In a gel documentation cabinet, a hatch in the chamber's ceiling gives access to a filter wheel. This cover closes the hatch from below, and the camera looks down through it. Datum: centre of the hatch, y to the front.

- Hatch: 276 x 262 mm. M4 threads in the ceiling at x = ±146.5, y = -125, 0 and 125.
- Lens axis at (0, -32). The lens's pupil is taken as 239 mm above the cover, and it must see all of a 260 x 210 mm window 557 mm below the pupil.
- With the cover on, a user reaches up with one hand to screw a 52 mm filter in or out, about 165 mm above, on the lens axis.
- It comes off from inside the chamber and leaves through a door opening 356 x 405 mm.
- Room on the ceiling: 340 x 310 mm. With the door shut, no daylight reaches either side.
- It carries only itself. 300 a year.

A flat plate is enough, as nothing rests on it. At 1 mm thick it weighs (310 x 296 - 160 x 140) mm² x 1 mm x 7.85 g/cm³ = 0.54 kg, which is easy to hold overhead while the screws go in. It is laser-cut from DC01 and powder-coated, with no bends.

The plate is 310 x 296 mm and laps the hatch by 17 mm all round. Six 4.5 mm holes run along the middle of the left and right laps. Since no daylight reaches either side, the joint needs no seal.

The opening for the lens is 160 x 140 mm, centred on the lens axis and so 32 mm off the plate's middle. At this height the camera's view is only 260 x 239/557 = 112 mm wide and 90 mm deep. The view would allow a smaller hole; the extra size is for the hand that changes a filter. The opening's corners are rounded to 10 mm.

The part in CadQuery (millimetres):

```python
"""Ceiling cover. Comes off from the chamber, and opens the way to the filter wheel and to the back of the front panel.

Drawn upside down from the centre of the hatch: z = 0 is the face against the ceiling, z points down and y to the rear,
so the lens axis is at y = +32 here.
"""

import cadquery as cq

DEPTH = 380
THIN = 1
MID = DEPTH / 2
LENS_Y = MID
LENS_OPENING = (160, 140)
HATCH, HATCH_Y, HATCH_LAP = (276, 262), 222, 17
CLEAR_M4 = 4.5
PANEL_CORNER = 3

opening = (
    cq.Workplane("XY", origin=(0, HATCH_Y - LENS_Y, 0))
    .rect(*LENS_OPENING)
    .extrude(THIN)
    .edges("|Z")
    .fillet(10)
)

cover = (
    cq.Workplane("XY")
    .rect(HATCH[0] + 2 * HATCH_LAP, HATCH[1] + 2 * HATCH_LAP)
    .extrude(THIN)
    .edges("|Z")
    .fillet(PANEL_CORNER)
    .cut(opening)
    .faces(">Z")
    .workplane(origin=(0, 0, THIN))
    .rarray(HATCH[0] + HATCH_LAP, HATCH[1] / 2 - 6, 2, 3)
    .hole(CLEAR_M4)
)

result = cover
```
